Body of an underwater optical meter, open at both ends, for 15 bar outside in sea water.

Positions are from the rear end; the two end faces are 349 mm apart.
- End caps: plugs 95.8 mm across and 24 mm long, with two 3.53 mm O-rings each, for a 96 mm bore. Their 103 mm flanges rest on the end faces.
- Rings 114 mm across, with M106 × 1.5 female threads, hold the caps. They reach 35.5 mm over the rear end and 19.5 mm over the front.
- A spring contact on each cap bears inside, 34 mm from each end, on a surface 94.4 mm across. It needs bare, dry metal at any angle of the cap.
- Two plastic cradles of 55 mm radius, 35 mm long, stand at 116 and 312 mm. Each has a flat floor 53 mm below the axis, which must stop the meter sliding or turning. End load: 132 N.
- Two 110 mm clamping collars sit between the cradles.

Forty a year.

Drawn 6061-T6 tube, 110 mm outside and 94 mm inside, needs boring only near its ends, within reach of ordinary bars. It is then hard anodised against sea water.

Each end opens at 99 mm and narrows on a 20 degree slope to the 96 mm seal bore, so the O-rings are not cut on entry. Behind it a 94.4 mm band, masked from the anodising, runs all round for the spring contact. It lies inside the seals and stays dry.

The M106 threads are 32 mm long at the rear and 16 mm at the front, each with a relief over which the ring ends. The front relief leaves the thinnest wall under pressure, 3.75 mm over the seal bore: 2 × 1.5 × 51.75² / (51.75² − 48²) = 21 MPa, a small part of yield.

Two flats, 37 mm long and 2.5 mm deep, are milled underneath. They drop over the 35 mm cradle floors with 1 mm of play each way, and are to take the end load when the collars go slack.

With a front ring that reaches 19.5 mm they take it only when the meter is pushed forward. Such a ring ends 349 − 19.5 = 329.5 mm from the rear end, just where the front cradle ends, so a rearward push lands on the ring with no play at all. The ring's designer is therefore asked to shorten it by 1.5 mm, to reach 18 mm over the end; it still ends over the relief, and the tube is drawn for it. It then stands 1.5 mm clear of the cradle, more than the flats' 1 mm of play. The rear flat then stops the meter rearward by itself, as the front one runs out into the relief: 132 N on 39 mm² of cradle floor is 3.4 MPa, which the plastic bears.

CAD program (CadQuery, mm):

```python
"""Meter tube."""

import math
import cadquery as cq

STATIONS = (122, 318, 618)  # middles of the supports, from a datum METER_START behind the tube's rear end; the first two are the cradles
CLAMP_T = 35
NOTCH_DEPTH = 2.5
NOTCH_L = CLAMP_T + 2
PLUG_L = 24
LEAD_ANGLE = 20
CAP_LEAD = 1.5
METER_D = 110
METER_START = 6
METER_END = 355
REAR_RING_L = 50.5
FRONT_RING_L = 30  # as asked of its designer: reaches 18 over the end, 1.5 clear of the front cradle
RING_LIP = 5
METER_BORE = 94
METER_SEAL = 96
METER_THREAD = 106
BAND_D, BAND_END = 94.4, 42  # the bare contact band behind each seal bore
REAR_FLANGE = 10
FRONT_FLANGE = 7


def half_section(corners):
    """The section of a turned piece from corners (diameter, z) or (diameter, z, chamfer)."""
    spots, points = [cq.Vector(c[0] / 2, c[1]) for c in corners], []
    for k, c in enumerate(corners):
        here, beside = spots[k], (spots[k - 1], spots[(k + 1) % len(spots)])
        points += [here + (p - here).normalized() * c[2] for p in beside] if len(c) > 2 else [here]
    return cq.Workplane("XZ").polyline([(p.x, p.y) for p in points]).close()


def lead_length(rise):
    return round(rise / math.tan(math.radians(LEAD_ANGLE)), 1)


def mouth(bore, z, inward, rise):
    """Corners of a seal bore's lead-in, from the bore out to the face at z."""
    return [(bore, z + inward * lead_length(rise)), (bore + 2 * rise, z)]


METER_L = METER_END - METER_START
NOTCHES = [x - METER_START for x in STATIONS[:2]]
REAR_THREAD_L, FRONT_THREAD_L, RELIEF = REAR_RING_L - RING_LIP - REAR_FLANGE - 3.5, FRONT_RING_L - RING_LIP - FRONT_FLANGE - 2, 4.15  # the front flat runs out into the front relief

seat, root, far = PLUG_L + 2, METER_THREAD - 2.5, METER_L - FRONT_THREAD_L
end = [(METER_BORE, BAND_END + 0.5), (BAND_D, BAND_END), (BAND_D, seat + lead_length((METER_SEAL - BAND_D) / 2)), (METER_SEAL, seat), *mouth(METER_SEAL, 0, 1, CAP_LEAD)]
tube = half_section([*end, (METER_THREAD, 0, 1), (METER_THREAD, REAR_THREAD_L), (root, REAR_THREAD_L), (root, REAR_THREAD_L + RELIEF),
                     (METER_D, REAR_THREAD_L + RELIEF, 0.5), (METER_D, far - RELIEF, 0.5), (root, far - RELIEF), (root, far), (METER_THREAD, far),
                     (METER_THREAD, METER_L, 1), *[(d, METER_L - z) for d, z in reversed(end)]]).revolve(360, (0, 0, 0), (0, 1, 0))
notches = (
    cq.Workplane("XZ", origin=(0, -METER_D / 2, 0))
    .pushPoints([(0, z) for z in NOTCHES])
    .rect(METER_D, NOTCH_L)
    .extrude(-NOTCH_DEPTH)
)

result = tube.cut(notches)
```
